A cross conveyor hangs under the feeding robot's hopper. We need the piece that suspends its left part and carries its gearmotor. Make 60 a year, for a damp, dusty barn.

Take the top of the conveyor's lid as height zero and its centre plane as the middle. The lid and the trough rims beside it are 130 wide together, stainless, and can be welded to. Above it hangs a 10 mm stainless plate with a flat vertical face; its lower edge is 520 long at height 170. A belly pan closes off everything above height 205.

The gearmotor's axis is level, square to that face, at height 69. Its flange is 90 square with a 36 mm spigot, 4 deep, and four 6.6 mm holes through 8 mm of flange on a 104 circle. It gives 6.5 N m, 13 at peak.

Hanging load: up to 400 N, conveyor and feed together.

The load hardly matters: 400 N over a foot 130 mm wide and 6 mm thick is 0.5 MPa. What sets the thickness is the motor. Its screws need thread and its spigot needs 4 mm of depth, and a 6 mm plate gives both: one diameter of M6 thread, and a 36.4 mm through bore that centres the motor. So it is one flat piece of 6 mm stainless 304, laser-cut and tapped, with no bends.

The outline joins the two neighbours. It is 520 mm wide from height 170 to 202, where it lies on the upper plate and stays 3 mm under the belly pan. Then it tapers to 130 mm at the lid, where it is welded.

Four 9 mm holes at height 186, spread over 360 mm, take M8 screws into the plate above. Undoing them frees the conveyor on this side, motor included.

The model, in FreeCAD:

```python
"""Trough hanger.

Drawn where it sits in the robot: the lid's top is at z = -385, the conveyor's centre plane at y = 930.
The face at x = -260 lies on the upper plate, and the motor's flange seats on the one at x = -254.
"""

import math

import FreeCAD as App
import Part
from FreeCAD import Vector

PLATE = 6
CLEAR = {3: 3.4, 4: 4.5, 5: 5.5, 6: 6.6, 8: 9, 10: 11, 12: 13, 16: 16.5}
FOOT_HALF = 260
MODULE_Y = 930
MODULE_HALF = 315
BELLY = -180
AUGER_PITCH = 120
AUGER_YS = [MODULE_Y + AUGER_PITCH * k for k in range(-2, 3)]
RIDGES = [y + AUGER_PITCH / 2 for y in AUGER_YS[:-1]]
BEARING_PLATE_FOOT, HANGER_BOLT_Z = -215, -199
MOTOR_CIRCLE = 104
PILOT_HOLE = 36.4
CROSS_TOP = -385
CROSS_Z = -435
CROSS_HALF = 65
CHAIN_PITCH = 9.525
CHAIN_LINKS = 40
TEETH = 15
COUNTER_Z = CROSS_Z + (CHAIN_LINKS - TEETH) / 2 * CHAIN_PITCH
RIGHT = Vector(1, 0, 0)


def circle_of(count, d, centre, start=0):
    """Places (y, z) evenly spaced on a circle of diameter d."""
    angles = [math.radians(start + 360 * k / count) for k in range(count)]
    return [(centre[0] + d / 2 * math.cos(a), centre[1] + d / 2 * math.sin(a)) for a in angles]


def holes(d, places, reach=10):
    """Cylinders along x through the plate at each (y, z)."""
    return [Part.makeCylinder(d / 2, 2 * reach, Vector(PLATE - FOOT_HALF - reach, y, z), RIGHT) for y, z in places]


def outline(points, x):
    """The face at x with the given (y, z) corners."""
    corners = [Vector(x, y, z) for y, z in points]
    return Part.Face(Part.makePolygon(corners + corners[:1]))


HANGER_BOLTS = [(y, HANGER_BOLT_Z) for y in RIDGES]
CROSS_MOTOR = (MODULE_Y, COUNTER_Z)
MOTOR_SCREWS = circle_of(4, MOTOR_CIRCLE, CROSS_MOTOR, 45)


def about_module(points):
    """An outline of (y, z) that is symmetric about the conveyor's centre plane, from its half toward +y."""
    return [(MODULE_Y + y, z) for y, z in points] + [(MODULE_Y - y, z) for y, z in points[::-1]]


hanger = outline(about_module([(MODULE_HALF - 55, BELLY - 3), (MODULE_HALF - 55, BEARING_PLATE_FOOT), (CROSS_HALF, CROSS_TOP)]), -FOOT_HALF).extrude(RIGHT * PLATE)
hanger = hanger.cut(holes(CLEAR[8], HANGER_BOLTS) + holes(PILOT_HOLE, [CROSS_MOTOR]) + holes(6, MOTOR_SCREWS))

result = hanger
Part.show(result)
```
